The arm joins a camera gimbal's yaw rotor to its roll motor. Datum: the yaw rotor's end face, on its axis; u runs down that axis.

- Yaw rotor: pilot 8 × 0.6, four M1.4 screws on a 12.8 mm circle, 1.5 mm dowel at radius 7.
- Roll axis: crosses the yaw axis at right angles at u = 29.9. Motor seat 22.5 behind the yaw axis, facing forward: pilot 10.4 × 1, three M1.4 screws on a 13.6 mm circle, dowel at radius 6.8.
- Roll rotor: 18 mm, with a stop lug at radius 8.4 to 9. Stop it 5 degrees past ±30.
- A turning yoke starts 21 behind the yaw axis.
- Behind the seat: a 17.2 mm board, back face 3 mm down, with a 1.2 mm connector. Its tail, 10 mm wide, reaches 11 mm from the roll axis toward the yaw hub. Two more M1.4 screws on the 13.6 mm circle hold it, and its socket, 1.8 × 4.1, meets the motor's pins through the seat. Three cables, up to 1.4 mm, pass inside; a 0.9 mm cover closes the back.
- A second cover, 0.9 mm thick, snaps over the yaw end.
- Carries 54 g at 3 g; first mode above 100 Hz on rigid bearings.
- 20,000 yearly.

Stiffness and two accurate motor faces decide this part. It is die cast in A380 and painted. Only the motor faces and their pilot holes are milled, from 0.3 mm of stock, since the casting alone would not hold the two axes square. The screw and dowel holes are drilled in the same settings. The first mode is estimated at 115 Hz, to be tested.

The arm is an open channel, 15 mm wide, cranked about 28 degrees from the yaw hub back to a 21 mm drum. Its depth adds up from the contents: 1 mm of recess for the seat, 3 to the back of the board, 1.2 for the connector, 0.3 of air and 0.9 of cover make 6.4 mm. The front face stays 0.5 mm clear of the yoke.

At the yaw end a plate, 1.3 mm thick at the screws, lies on the rotor. A rim 6 mm high stiffens it. A window leads the cables from there into the channel.

A raised arc round the roll seat stops the rotor's lug at 35 degrees. A small lug on the arm's front backs it up.

The model, in CadQuery:

```python
"""Yaw arm. x runs down the yaw axis from the top of the gimbal's base, so the brief's datum lies at x = 23.6 and u = x - 23.6; z points forward from the yaw axis."""

import math
import cadquery as cq

ROLL_X = 53.5
ROLL_RANGE = (-30, 30)
OVERTRAVEL = 5  # from the end of a range to its hard stop
CAST_DRAFT, CAST_R = 2, 0.6
FIT = 0.05  # play a side round lips and pilots
HOOK_T = 0.7
HOOK_W = 2
HOOK_ROOM = 0.5
FAR = 80
BASE_H = 16.3
PORT_PLAY = 0.2
FLANGE_D = 16.2
SPIGOT_D = 10.4
CUP_END = 7.3
LUG_W = 3
LUG_BORE = 16.8
STOP_H = 1.4
PILOT_D = 8
STATOR_PCD, STATOR_SCREWS, BOARD_SCREWS, STATOR_DOWEL = 13.6, (30, 150, 270), (110, 320), (6.8, 180)
ROTOR_PCD = 12.8
ROTOR_SCREWS = (45, 135, 225, 315)
ROTOR_DOWEL = (7, 25)
DOWEL_HOLE = 1.55
SCREW_HOLE = 1.6
TERMINAL_R = 6.7
TERMINAL_ANGLE = 230
PHASE_SOCKET = (1.8, 4.1, 2)
SEAT_D = 18.5
SEAT_FLOOR = 1
SEAT_BOSS_D = 3.4
SCREW_FLOOR = 1.3
DRIVER_Z = -2.2
DRUM_HOOK_X = 8.7
STOP_GAP = 0.2
HUB_D, HUB_FROM, HUB_TO, HUB_SEAM, HUB_WALL = 20.5, 22.6, 31, -13.9, 0.9
ARM_W, ARM_NECK_R, ROLL_DRUM_D = 15, 4, 21
ARM_BACK, ARM_FRONT, ROLL_SEAT = -27.9, -21.5, -22.5
ARM_BACK_LINE = [(HUB_FROM - 2, -17.1), (41.3, ARM_BACK), (FAR, ARM_BACK)]
ARM_FRONT_LINE = [(HUB_TO - 0.2, -16.2), (40.7, ARM_FRONT), (FAR, ARM_FRONT)]
ARM_RIM, ARM_WALL, ARM_EDGE, ROLL_STOP_X, ROLL_STOP = 1.15, 1.55, 0.45, 42.1, (1, 4.6, 1.8)
TONGUE_WALL = 1.1
TONGUE_RIM = 6
ARM_WINDOW_X, ARM_WINDOW_W, ARM_HOOK_X = 25.2, 10, 28.8  # passes the cables and two hooks of the arm cover
WALL = 1.3
RIM = 0.8
ARM_COVER_T = 0.9
KNEE_R = 3
EDGE_R = 0.35

SEAT = cq.Plane.XY(origin=(ROLL_X, 0, ROLL_SEAT))


def tan(angle):
    return math.tan(math.radians(angle))


def polar(radius, angle):
    return radius * math.cos(math.radians(angle)), radius * math.sin(math.radians(angle))


def on_circle(diameter, angles):
    return [polar(diameter / 2, angle) for angle in angles]


def above(line, lift=0, radius=KNEE_R):
    """All that lies above a bent line in the x-z plane, once that is moved up by lift, square to itself."""
    first, knee, last = (cq.Vector(*p) for p in line)
    one, two = (knee - first).normalized(), (last - knee).normalized()
    normals = [cq.Vector(-way.y, way.x) for way in (one, two)]
    knee = knee + (normals[0] + normals[1]) * (lift / (1 + normals[0].dot(normals[1])))
    ends = [knee - one * FAR, knee, knee + two * FAR]
    points = [(p.x, p.y) for p in ends] + [(ends[2].x, 2 * FAR), (ends[0].x, 2 * FAR)]
    return (
        cq.Workplane("XZ", origin=(0, FAR, 0))
        .polyline(points)
        .close()
        .extrude(2 * FAR)
        .edges(cq.selectors.NearestToPointSelector((knee.x, 0, knee.y)))
        .fillet(radius - lift)
    )


def short_of(x):
    """A block that ends at x."""
    return cq.Workplane("YZ", origin=(x, 0, 0)).rect(FAR, FAR).extrude(-FAR)


def keyhole(plane, diameter, end, inset=0):
    """A drum's outline about the plane's origin with its limb toward -x, as far as end."""
    drum, side, neck = diameter / 2 - inset, ARM_W / 2 - inset, ARM_NECK_R + inset
    x = -math.sqrt((drum + neck) ** 2 - (side + neck) ** 2)
    share = drum / (drum + neck)
    drum_x, drum_y = x * share, (side + neck) * share
    return (
        cq.Workplane(plane)
        .moveTo(end, -side)
        .lineTo(x, -side)
        .tangentArcPoint((drum_x, -drum_y), relative=False)
        .tangentArcPoint((drum_x, drum_y), relative=False)
        .tangentArcPoint((x, side), relative=False)
        .lineTo(end, side)
        .close()
    )


def arm_outline(z, inset=0):
    return keyhole(cq.Plane.XY(origin=(ROLL_X, 0, z)), ROLL_DRUM_D, HUB_FROM - ROLL_X + inset, inset)


def hub_outline(x, inset=0, past=0):
    """Seen along the yaw axis; the limb ends so far past the seam."""
    return keyhole(cq.Plane((x, 0, 0), (0, 0, 1), (1, 0, 0)), HUB_D, HUB_SEAM - past, inset)


def rim_edges(faces):
    """The edges round a patch of faces."""
    edges = [edge for face in faces for edge in face.Edges()]
    return [edge for edge in edges if sum(edge.isSame(other) for other in edges) == 1]


def seat_bosses():
    """Behind a stator's seat: two posts on which the motor board lies, and a pad under each stator screw."""
    posts, pads = (
        cq.Workplane(SEAT)
        .workplane(offset=end)
        .pushPoints(on_circle(STATOR_PCD, angles))
        .circle(SEAT_BOSS_D / 2)
        .extrude(-end - SEAT_FLOOR / 2)
        for angles, end in ((BOARD_SCREWS, DRIVER_Z), (STATOR_SCREWS, -SCREW_FLOOR))
    )
    return posts.union(pads)


def seat_room():
    """The stator's seat, with a window through its floor and out to its wall: it leaves a ledge on the drum, which the cover's hook catches."""
    floor = (
        cq.Workplane(SEAT)
        .rect(FAR, FAR)
        .moveTo(DRUM_HOOK_X - HOOK_T - HOOK_ROOM, -HOOK_W / 2 - PORT_PLAY)
        .rect(SEAT_D / 2, HOOK_W + 2 * PORT_PLAY, centered=False)
        .extrude(-SEAT_FLOOR)
    )
    return (
        cq.Workplane(SEAT)
        .transformed(offset=(0, 0, -SEAT_FLOOR), rotate=(0, 0, 180))
        .circle(SEAT_D / 2)
        .extrude(SEAT_FLOOR + 2)
        .cut(floor)
    )


def hard_stop(travel, bore=SEAT_D):
    """The arc that the rotor cup's lug meets just past each end of a joint's travel; it runs out into the wall of the bore."""
    free = OVERTRAVEL + math.degrees(math.asin(LUG_W / LUG_BORE))
    return (
        cq.Workplane("XZ")
        .moveTo(FLANGE_D / 2 + STOP_GAP, 0)
        .rect((bore - FLANGE_D) / 2 - STOP_GAP + FIT, STOP_H, centered=False)
        .revolve(360 - (travel[1] - travel[0]) - 2 * free, (0, 0, 0), (0, 1, 0))
        .rotate((0, 0, 0), (0, 0, 1), travel[1] + free)
    )


def arm_room():
    """The cable channel and the motor board's pocket, with the cover's rebate."""
    channel = (
        arm_outline(ARM_BACK, ARM_WALL)
        .extrude(HUB_SEAM - SEAT_FLOOR - ARM_BACK, taper=CAST_DRAFT)
        .cut(above(ARM_FRONT_LINE, -SEAT_FLOOR, 1).cut(short_of(HUB_TO - WALL)))
    )
    floor = [f for f in channel.faces().vals() if f.normalAt().z > 0.5 and f.Center().x > HUB_TO]
    channel = channel.newObject([edge for edge in rim_edges(floor) if edge.Center().x > HUB_TO]).fillet(CAST_R)
    seat = cq.Workplane(SEAT).workplane(offset=-SEAT_FLOOR).circle(SEAT_D / 2 + RIM).extrude(SEAT_FLOOR + 2)
    channel = channel.cut(seat).cut(seat_bosses())
    return arm_outline(0, ARM_RIM).extrude(-FAR / 2).cut(above(ARM_BACK_LINE, ARM_COVER_T)).union(channel)


def arm_tongue():
    """The plate on the yaw rotor, with a rim that stiffens it and takes the hub cover."""
    face, inset = BASE_H + CUP_END, HUB_WALL + FIT
    pocket = hub_outline(face + TONGUE_RIM, inset + TONGUE_WALL, 1).extrude(SCREW_FLOOR - TONGUE_RIM, taper=CAST_DRAFT)
    # Pilot, screw and dowel holes in the floor that a rotor cup is screwed to
    holes = (
        cq.Workplane("YZ", origin=(face, 0, 0))
        .circle(PILOT_D / 2 + FIT)
        .pushPoints(on_circle(ROTOR_PCD, ROTOR_SCREWS))
        .circle(SCREW_HOLE / 2)
        .pushPoints([polar(*ROTOR_DOWEL)])
        .circle(DOWEL_HOLE / 2)
        .extrude(SCREW_FLOOR)
    )
    return hub_outline(face, inset, 0.5).extrude(TONGUE_RIM, taper=CAST_DRAFT / 2).cut(pocket).cut(holes)


def arm_window():
    depth = 2
    spread = 2 * depth * tan(CAST_DRAFT)
    length = ARM_HOOK_X + FIT - ARM_WINDOW_X
    return (
        cq.Workplane("XY", origin=(ARM_WINDOW_X + length / 2, 0, HUB_SEAM - depth))
        .rect(length + spread, ARM_WINDOW_W + spread)
        .extrude(depth, taper=CAST_DRAFT)
    )


body = arm_outline(HUB_SEAM).extrude(ARM_BACK - 1 - HUB_SEAM, taper=CAST_DRAFT / 2)
root = body.intersect(short_of(HUB_TO))

part = body.cut(above(ARM_FRONT_LINE))
front = [f for f in part.faces().vals() if f.normalAt().z > 0.5]
part = part.newObject(rim_edges(front)).chamfer(ARM_EDGE).union(root).intersect(above(ARM_BACK_LINE))
back = [f for f in part.faces().vals() if f.normalAt().z < -0.5]
part = part.newObject(rim_edges(back)).fillet(EDGE_R)

# the yoke meets it just past 35 degrees, should the arc give way
stop = (
    cq.Workplane("XY", origin=(ROLL_STOP_X, 0, ARM_FRONT))
    .placeSketch(cq.Sketch().rect(*ROLL_STOP[:2]).vertices().fillet(0.3))
    .extrude(ROLL_STOP[2], taper=CAST_DRAFT)
)
part = part.union(stop).cut(arm_room()).cut(arm_window()).union(arm_tongue())

# The roll stator's seat and its hard stop
part = part.cut(seat_room()).union(hard_stop(ROLL_RANGE).translate((ROLL_X, 0, ROLL_SEAT)))

# Pilot, window for the phase socket, and holes for screws and dowel
pilot_and_screws = (
    cq.Workplane(SEAT)
    .circle(SPIGOT_D / 2 + FIT)
    .pushPoints(on_circle(STATOR_PCD, STATOR_SCREWS + BOARD_SCREWS))
    .circle(SCREW_HOLE / 2)
    .extrude(DRIVER_Z)
)
socket = (
    cq.Workplane(SEAT)
    .transformed(rotate=(0, 0, TERMINAL_ANGLE))
    .moveTo(TERMINAL_R + PHASE_SOCKET[0] / 2 + PORT_PLAY - TERMINAL_R / 4, 0)
    .rect(TERMINAL_R / 2, PHASE_SOCKET[1] + 2 * PORT_PLAY)
    .extrude(-SEAT_FLOOR)
)
dowel = cq.Workplane(SEAT).pushPoints([polar(*STATOR_DOWEL)]).circle(DOWEL_HOLE / 2).extrude(-SEAT_FLOOR)
result = part.cut(pilot_and_screws).cut(socket).cut(dowel)
```
